Behind each six-port circuit board we need a part that stops the board sagging when a plug is pushed in with 30 N. Bare, it sags 2.3 mm between its screws; aim for 0.5.

Datum: centre of the board's rear face, z toward the wall, which is 23.9 mm away. The board, 1.6 mm thick, has 3.2 mm holes at x = ±49.3, y = ±5.2. Screws of 2.9 × 13 with 5.5 mm heads pass through and need about 9 mm of thread beyond it.

Solder tails stand 1.2 mm high at 4.6 and 6.6 mm from the centreline, on either side depending on the board's position, out to x = ±43. Wiring blocks begin at y = ±12.

Six cables arrive past one end, about 10 mm off the wall, and want tying there. An 88 × 18 mm wiring chart must be visible from behind. Two per panel, 60,000 a year; V-0.

A shallow ribbed channel gives the most stiffness for the room between the blocks. In ABS V0, 20.8 mm wide and 7.5 mm deep, with a 2 mm top, it has about 400 mm⁴, or 0.92 million N·mm² against the board's 0.27 million. By sum the sag falls to about 0.5 mm.

The outer walls and two 1.6 mm ribs at y = ±2.4 bear on the board. The channels between them clear the solder tails on either side, so one moulding serves both boards. The flat top takes the chart.

At the ends, wells drop to a 2.5 mm flange. The screw heads sink into them, and 13 - 2.5 - 1.6 leaves 8.9 mm of thread.

One end carries a T for a cable tie: a neck 12 mm wide and a head of 18 mm, so the tie cannot slip off. It sits at the cover's full height, on the cables' side, with a gusset under its root. The mould needs no slides.

CAD program (CadQuery, mm):

```python
"""Back cover."""

import cadquery as cq

FINE_DRAFT = 0.5
BOSS_X = 49.3
BOSS_Y = 5.2
COVER_L, COVER_W, COVER_H, COVER_WALL, COVER_RIB = 106.6, 20.8, 7.5, 2, 1.6
COVER_RIB_Y, COVER_ROOM_L, WELL_X, COVER_FLANGE = 2.4, 88.6, 46.1, 2.5
TIE_NECK_L, TIE_NECK_W, TIE_HEAD_L, TIE_HEAD_W, TIE_T = 6, 12, 3, 18, 3  # anchor for a cable tie
SCREW_HOLE = 3.2


def corners(x, y):
    return [(i * x, j * y) for i in (-1, 1) for j in (-1, 1)]


BOSSES = corners(BOSS_X, BOSS_Y)


def rounded_rect(length, width, radius):
    return cq.Sketch().rect(length, width).vertices().fillet(radius)


def cover_channels():
    inner, outer = COVER_RIB_Y + COVER_RIB / 2, COVER_W / 2 - COVER_WALL
    y = (inner + outer) / 2
    profile = (
        cq.Sketch()
        .rect(COVER_ROOM_L, 2 * COVER_RIB_Y - COVER_RIB)
        .push([(0, -y), (0, y)])
        .rect(COVER_ROOM_L, outer - inner)
        .reset()
        .vertices()
        .fillet(0.8)
    )
    return cq.Workplane("XY").placeSketch(profile).extrude(COVER_H - COVER_WALL, taper=FINE_DRAFT)


def tie_anchor():
    """A T beyond the cover's -x end, at the cover's full height."""
    root = -COVER_L / 2 - COVER_WALL
    neck, head = root - TIE_NECK_L, root - TIE_NECK_L - TIE_HEAD_L
    profile = (
        cq.Sketch()
        .polygon(
            [
                (root + 0.5, -TIE_NECK_W / 2),
                (root + 0.5, TIE_NECK_W / 2),
                (neck, TIE_NECK_W / 2),
                (neck, TIE_HEAD_W / 2),
                (head, TIE_HEAD_W / 2),
                (head, -TIE_HEAD_W / 2),
                (neck, -TIE_HEAD_W / 2),
                (neck, -TIE_NECK_W / 2),
                (root + 0.5, -TIE_NECK_W / 2),
            ]
        )
        .vertices("<Y or >Y")
        .fillet(1)
    )
    return cq.Workplane("XY").placeSketch(profile).extrude(COVER_H, taper=FINE_DRAFT)


root, under = -COVER_L / 2 - COVER_WALL, COVER_H - TIE_T

# the anchor lies level with the cables, on a gusset
below_anchor = (
    cq.Workplane("XZ")
    .polyline([(root, 0), (root - 1, under), (-COVER_L, under), (-COVER_L, 0)])
    .close()
    .extrude(TIE_HEAD_W, both=True)
)
anchor = tie_anchor().cut(below_anchor)

cover = (
    cq.Workplane("XY", origin=(-COVER_WALL / 2, 0, 0))
    .placeSketch(rounded_rect(COVER_L + COVER_WALL, COVER_W, 1))
    .extrude(COVER_H, taper=FINE_DRAFT)
    .union(anchor)
    .cut(cover_channels())
)

# wells for the screws' heads; a wall closes the one at the anchor
for x0, x1 in ((-COVER_L / 2, -WELL_X), (WELL_X, COVER_L)):
    well = (
        cq.Workplane("XY", origin=((x0 + x1) / 2, 0, COVER_H))
        .placeSketch(rounded_rect(x1 - x0, COVER_W - 2 * COVER_WALL, 1))
        .extrude(COVER_FLANGE - COVER_H, taper=FINE_DRAFT)
    )
    cover = cover.cut(well)

screw_holes = cq.Workplane("XY").pushPoints(BOSSES).circle(SCREW_HOLE / 2).extrude(COVER_H)

result = cover.cut(screw_holes)
```
